At the left wing tip of a drone the surface turns up into a fin about 180 mm high, which steadies the aircraft in yaw. The wing ends in a section of 170 mm chord, 10 mm above and 7 mm below the chord line, plus 0.7 mm of skin. Its trailing edge lies 5 mm higher than its leading edge. The winglet starts 0.3 mm off the wing's end. Two 5 mm steel pins cross the joint, 58 and 102 mm behind the tip's leading edge and 2.5 mm above the level of that edge, reaching 12 mm beyond the wing's end. The front pin stays with the winglet and is locked in the wing; the rear one stays with the wing and must be locked here. The aircraft lands on its back at about 7 m/s, so the fin's tip touches first. A broken one should be changed in the field. 120 a year, plus spares.

Since this piece will be broken now and then, I make it whole, cheap to repeat and easy to remove. Sintered nylon is tough and can form the curved, hollow shape in one piece without tools.

The walls are 1.3 mm. The first 4% and the last fifth of the chord are left solid, as is the top 10 mm or so, which meets the ground. Chord shrinks from 170 mm to 50 mm, and the surface bends up smoothly to 77°.

Around each pin a 10 mm wide boss runs 16.7 mm deep, with a 5.2 mm hole. Over the rear pin a threaded insert takes an M3 set screw, which locks it. The root is closed by a 3.7 mm rib ahead of the front pin and behind the rear one. Between the pins it stays open, so that the powder can be emptied. How many landings the tip survives has to be tested.

CAD program (CadQuery, mm):

```python
"""Left winglet. x runs aft from the aircraft's nose, y to the right wing and z up; the wing tip's leading edge is at (688, -1070, 0).
It is drawn as the right winglet and then mirrored."""

import math
import cadquery as cq

SKIN = 0.7
REFLEX = 0.5  # the section is fuller above at the front and below at the rear
TIP, ROOT_GAP = 1070, 0.3
TIP_ABOVE, TIP_BELOW = 10, 7
WINGLET = [(688, TIP + ROOT_GAP, 0, 170, 0, 5), (698, 1086, 2, 161, 16, 5), (715, 1102, 10, 146, 42, 4), (738, 1113, 28, 128, 68, 2), (780, 1122, 64, 112, 77, 0),
           (830, 1132, 108, 95, 77, 0), (880, 1142, 151, 79, 77, 0), (905, 1146, 170, 66, 77, 0), (928, 1149, 181, 50, 77, 0)]
WINGLET_WALL = 1.3
WINGLET_PINS = (746, 790)
WINGLET_PIN_Z = 2.5
WINGLET_PIN_D = 5
WINGLET_SCREW, INSERT_Z = (WINGLET_PINS[1], TIP + 7), 5.8


def cos(degrees):
    return math.cos(math.radians(degrees))


def sin(degrees):
    return math.sin(math.radians(degrees))


def span(x, y, z):
    """A block between limits."""
    return cq.Workplane("XY", origin=(x[0], y[0], z[0])).box(x[1] - x[0], y[1] - y[0], z[1] - z[0], centered=False)


def fullness(s):
    """NACA four-digit thickness at a share of the chord, 1 at its thickest."""
    return 2.969 * math.sqrt(s) - 1.26 * s - 3.516 * s**2 + 2.843 * s**3 - 1.036 * s**4


def set_screw_hole(at):
    """Takes a heat-set M3 insert above a winglet pin."""
    hole = cq.Workplane("XY", origin=(*at, WINGLET_PIN_Z)).circle(3.2 / 2).extrude(20 - WINGLET_PIN_Z)
    pocket = cq.Workplane("XY", origin=(*at, INSERT_Z)).circle(4 / 2).extrude(20 - INSERT_Z)
    return hole.union(pocket)


def winglet_body(wall):
    first, last = (0.04, 0.8) if wall else (0, 1)
    wires = []
    for x, y, z, chord, cant, rise in WINGLET:
        size = chord / WINGLET[0][3]
        sides = []
        for side, depth in ((1, TIP_ABOVE), (-1, TIP_BELOW)):
            points = []
            for k in range(13):
                s = first + (last - first) * (1 - cos(180 * k / 12)) / 2
                flesh = depth * size * fullness(s) * (1 + side * REFLEX * (0.3 - s)) + SKIN * min(1, math.sqrt(30 * s)) - wall
                points.append((s * chord - SKIN * (1 - 2 * s), side * flesh + rise * s))
            sides.append(points[::side])
        upper, lower = sides
        section = (
            cq.Workplane(cq.Plane((x, y, z), (1, 0, 0), (0, -cos(cant), -sin(cant))))
            .spline(upper, parameters=list(range(13)))
            .lineTo(*lower[0])
            .spline(lower, parameters=list(range(13)))
            .close()
        )
        wires.append(section.val())
    return cq.Workplane(obj=cq.Solid.makeLoft(wires))


def make_right_winglet():
    cavity = winglet_body(WINGLET_WALL).cut(span((0, 1000), (TIP, TIP + 100), (WINGLET[-2][2], 200)))
    for x in WINGLET_PINS:
        cavity = cavity.cut(span((x - 5, x + 5), (TIP - 2, TIP + 17), (-20, 30)))
    for xs in ((0, WINGLET_PINS[0]), (WINGLET_PINS[1], 1000)):  # powder leaves between them
        cavity = cavity.cut(span(xs, (TIP - 2, TIP + 4), (-20, 30)))
    pins = (
        cq.Workplane("XZ", origin=(0, TIP - 1, WINGLET_PIN_Z))
        .pushPoints([(x, 0) for x in WINGLET_PINS])
        .circle((WINGLET_PIN_D + 0.2) / 2)
        .extrude(-13.2)
    )
    return winglet_body(0).cut(cavity).cut(pins).cut(set_screw_hole(WINGLET_SCREW))


result = make_right_winglet().mirror("XZ")
```
